Sixty times a year a music box needs the row of tuned tongues that its pinned cylinder plucks, giving 21 notes of C major from 262 to 1,975 Hz. From the cylinder's axis and mid-length: the 0.41 mm pins reach a radius of 28 mm, the tongues' underside lies 12 mm above the axis on a brass base, and six M5 screws pass through at x = −140 to 140, every 56 mm, 81 mm in front of the axis. Eight tunes have tracks 0.45 mm apart, each pin should lift its tongue by about 0.45 mm, and no tongue may be centred within 5.8 mm of x = ±51.2, ±80 or ±105.6, where pins for the bells pass.

Eight tracks of 0.45 mm set the pitch at 3.6 mm. Leaving out the bell tracks gives 63 teeth, three to a note. The comb is laser-cut from hardened spring-steel strip 0.6 mm thick, so it needs no hardening after cutting.

A plain bar of this strip sounds at 825,000 × 0.6 / L² Hz, which gives lengths from 43.5 to 15.8 mm. The points are 0.25 mm wide, so they clear the next track's pins by 0.12 mm. Such a light point sharpens the note, and each tooth is therefore narrowed at its root, from 3 mm to between 2.36 and 1.59 mm, to bring it down again.

The tips stand √(28² − 12.45²) = 25.1 mm from the axis, which gives the 0.45 mm lift. The shortest tooth then sees about 400 MPa at its root. Behind the longest teeth 21 mm of strip remains for the base and the 5.5 mm screw holes.

The tunes repeat notes on the same tongue, and a bare one that still rings when its next pin arrives buzzes against it. Each of the 63 teeth therefore has a damper under its point: 0.1 mm spring wire, soft-soldered to the tooth for 2 mm and free for 4 mm, with its end 0.4 mm below the point. It clears the next track's pins by 0.195 mm.

The pin meets the wire first and presses it against the tooth. The wire ends 0.2 mm behind the tip, and at that height the pin reaches 0.27 mm behind it; as the pin climbs it slips off the wire and lifts the bare point, so the lift stays 0.45 mm. The dampers go on after the comb is soldered to its base, as that heat would loosen them, and each is bent by hand until it touches its tooth before the pin does. Wire and solder, about 1 mg, flatten the shortest tooth by under 1%, so the comb is tuned with them on.

CAD program (CadQuery, mm):

```python
"""Comb with its dampers, the teeth's underside on z = 0, which is 12 mm above the cylinder's axis.

x = 0 is the cylinder's mid-length; y = 0 is 12 mm behind the axis, and the front is toward -y.
AXIS holds the axis's y and its height in the whole box; the height is not used here.
"""

import math

import cadquery as cq

AXIS = (-12, 157)
TUBE_R = 27
PIN_OUT = 1
TRACK = 0.45
BELLS = {"large": (38, 28.5, 16, 51.2), "middle": (68, 25.5, 15, 80), "small": (96, 22.5, 13, 105.6)}  # crown's x, radius, depth, hammer's x
DRUM_X = -186
CASTANET_X = 168
BEATER_PITCH = 5.4
STRIKERS = [(side * bell[3], name) for name, bell in BELLS.items() for side in (-1, 1)]
STRIKERS += [(x + (k - 2.5) * BEATER_PITCH, name) for name, x in (("drum", DRUM_X), ("castanet", CASTANET_X)) for k in range(6)]
TOOTH_PITCH = 8 * TRACK
TOOTH_W = 3
TIP_W = 0.25
COMB_T = 0.6
COMB_X, COMB_Y, COMB_RISE, LIFT, COMB_SCREWS = 156, -102, 12, 0.45, range(-140, 141, 56)
TIP_Y = AXIS[0] - math.sqrt((TUBE_R + PIN_OUT) ** 2 - (COMB_RISE + LIFT) ** 2)
TOOTH_X = [x for k in range(-40, 41) if all(abs((x := (k + 0.5) * TOOTH_PITCH) - s) > 5.8 for s, _ in STRIKERS)]
SCALE = [261.6 * 2 ** (k // 7 + (0, 2, 4, 5, 7, 9, 11)[k % 7] / 12) for k in range(21)]  # three octaves of C major
TEETH = [(x, k * len(SCALE) // len(TOOTH_X)) for k, x in enumerate(TOOTH_X)]
ROOT_Y = [TIP_Y - round(math.sqrt(825000 * COMB_T / hz), 1) for hz in SCALE]
ROOT_W = (2.36, 2.35, 2.32, 2.3, 2.23, 2.19, 2.19, 2.17, 2.1, 2.07, 2.04, 1.99, 1.95, 1.93, 1.87, 1.83, 1.81, 1.75, 1.74, 1.68, 1.59)
DAMPER_D, DAMPER_SEAT, DAMPER_L = 0.1, 2, 4  # spring wire: diameter, soldered length, free length
DAMPER_GAP, DAMPER_BACK = 0.4, 0.2  # its end lies this far below the point and behind the tip


def make_comb():
    points = [(COMB_X, ROOT_Y[-1]), (COMB_X, COMB_Y), (-COMB_X, COMB_Y), (-COMB_X, ROOT_Y[0])]
    for x, note in TEETH:
        side = [(TOOTH_W / 2, ROOT_Y[note]), (ROOT_W[note] / 2, ROOT_Y[note]), (TOOTH_W / 2, TIP_Y - 2.5), (TIP_W / 2, TIP_Y - 1.2), (TIP_W / 2, TIP_Y)]
        points += [(x - u, y) for u, y in side]
        points += [(x + u, y) for u, y in reversed(side)]
    comb = (
        cq.Workplane("XY")
        .polyline(points)
        .close()
        .extrude(COMB_T)
        .faces(">Z")
        .workplane(origin=(0, 0, COMB_T))
        .pushPoints([(x, COMB_Y + 9) for x in COMB_SCREWS])
        .hole(5.5)
    )
    end = TIP_Y - DAMPER_BACK
    bend = end - DAMPER_L
    wire = [(bend - DAMPER_SEAT, 0), (bend, 0), (end, -DAMPER_GAP)]
    wire += [(y, z - DAMPER_D) for y, z in reversed(wire)]
    dampers = cq.Workplane("XY")
    for x, _ in TEETH:  # round wire, drawn square so that it lies on the tooth
        dampers.add(cq.Workplane("YZ", origin=(x - DAMPER_D / 2, 0, 0)).polyline(wire).close().extrude(DAMPER_D))
    return comb.union(dampers)


result = make_comb()
```
